- Spacer between a slide's end block and its stepper motor, in line with the drive screw; it encloses the shaft coupling.
- Datum: the block's outer face and the screw's axis.
- Block side: 38.15 mm pilot bore, 2 mm deep; four M4 threads on a 47.14 mm square.
- Motor side: 57.15 mm square flange, 5 mm thick, the same hole square, 38.1 mm pilot 1.6 mm high, shaft 20.6 mm long. M4 × 40 screws go through motor and housing into the block.
- Coupling: 25 mm across, reaches 17.5 mm past the block's face; its clamp hub is 9 mm long, and the clamp screw, at 13 mm and 5.5 mm to one side of the axis, is tightened from above.
- A cable saddle with two M3 screws, 16 mm apart, goes underneath.
- Load: 1.1 N m of torque and a 1.15 kg motor, 97 mm long.
- Dry studio; 18 a year.

Milled from square aluminium bar, the housing has the motor's own 57.15 mm outline. A length of 25.4 mm puts the motor shaft's tip 4.8 mm past the block's face, so 12.7 mm of it enters the coupling and fills the 9 mm clamp hub. The M4 × 40 screws then have 9.6 mm left for the block's threads.

Alignment comes from pilots, not screws. A 38.1 mm spigot, 1.6 mm high, enters the block, and a 38.15 mm seat, 2 mm deep, takes the motor. The four holes are 4.5 mm and only clamp.

The 28 mm bore clears the coupling by 1.5 mm all round. A 9 mm hole from above, 13 mm from the block, lets a key reach the clamp screw with the motor in place. The screw lies 5.5 mm beside the axis, so the coupling is turned 14° and the key goes in at that slant. Two M3 threads in the underside hold the saddle.

The model, in build123d:

```python
"""Motor housing. The block's face is z = 0, the motor lies toward +z, and +y is up."""

import math
from build123d import *

PITCH = {2: 0.4, 3: 0.5, 4: 0.7, 5: 0.8, 6: 1, 8: 1, 10: 1.5, 20: 1, 22: 1}  # M8, M20 and M22 are fine
CLEAR = {2: 2.2, 3: 3.4, 4: 4.5, 5: 5.5, 6: 6.6}
RUN_OUT = 2  # pitches of drilled hole under a blind thread
LEAD_IN = 0.5
EDGE = 0.4


def grid(a, b, x=0, y=0):
    """The corners of an a by b pattern about x, y."""
    return [(x + i * a / 2, y + j * b / 2) for i, j in ((-1, -1), (1, -1), (1, 1), (-1, 1))]


BLOCK_H, BLOCK_T = 57.15, 36
UNDER = -BLOCK_H / 2
WELL_D = 28
COUPLING_L = 30
COUPLING_AT = 23.5
CLAMP_IN = 4.5
KEY_HOLE_D = 9
HOUSING_KEY_HOLE = COUPLING_AT + COUPLING_L - CLAMP_IN - BLOCK_T
HOUSING_L = 25.4
SPIGOT_H = 1.6
MOTOR_HOLES, PILOT_D, PILOT_BORE, PILOT_DEPTH = grid(47.14, 47.14), 38.1, 38.15, 2
CLIP_HOLES = (-8, 8)
CLIP_TAP = 6
LOW = (Align.CENTER, Align.CENTER, Align.MIN)
HIGH = (Align.CENTER, Align.CENTER, Align.MAX)
Y = Vector(0, 1, 0)


def facing(point, way):
    """A place whose z axis points along way."""
    return Plane(origin=point, z_dir=way).location


class Turned(BasePartObject):
    """An outline of (diameter, z) corners revolved about z."""

    def __init__(self, *corners, mode=Mode.ADD):
        outline = Face(Wire.make_polygon([(d / 2, 0, z) for d, z in corners]))
        super().__init__(Solid.revolve(outline, 360, Axis.Z), mode=mode)


def point_of(d, angle=140):
    """The length of a drill's point."""
    return d / 2 / math.tan(math.radians(angle / 2))


class TappedHole(Turned):
    """A blind thread at its major diameter, with the tap drill's hole under it."""

    def __init__(self, d, depth, angle=140):
        core, deep = d - PITCH[d], depth + RUN_OUT * PITCH[d]
        super().__init__((0, 0), (d, 0), (d, -depth), (core, -depth), (core, -deep), (0, -deep - point_of(core, angle)), mode=Mode.SUBTRACT)


class Seat(Turned):
    """A flat-bottomed bore with a lead-in at its mouth."""

    def __init__(self, d, depth, lead=LEAD_IN, mode=Mode.SUBTRACT):
        super().__init__((0, 0), (d + 2 * lead, 0), (d, -lead), (d, -depth), (0, -depth), mode=mode)


with BuildPart() as p:
    Cylinder(PILOT_D / 2, SPIGOT_H, align=HIGH)
    chamfer(p.edges().sort_by(Axis.Z)[0], EDGE)
    Box(BLOCK_H, BLOCK_H, HOUSING_L, align=LOW)
    Hole(WELL_D / 2)
    with Locations((0, 0, HOUSING_L)):
        Seat(PILOT_BORE, PILOT_DEPTH)
    with Locations(*MOTOR_HOLES):
        Hole(CLEAR[4] / 2)
    with Locations(facing((0, 0, HOUSING_KEY_HOLE), Y)):
        Cylinder(KEY_HOLE_D / 2, BLOCK_H, align=LOW, mode=Mode.SUBTRACT)
    with Locations(*[facing((x, UNDER, HOUSING_L / 2), -Y) for x in CLIP_HOLES]):
        TappedHole(3, CLIP_TAP, 118)

result = p.part
```
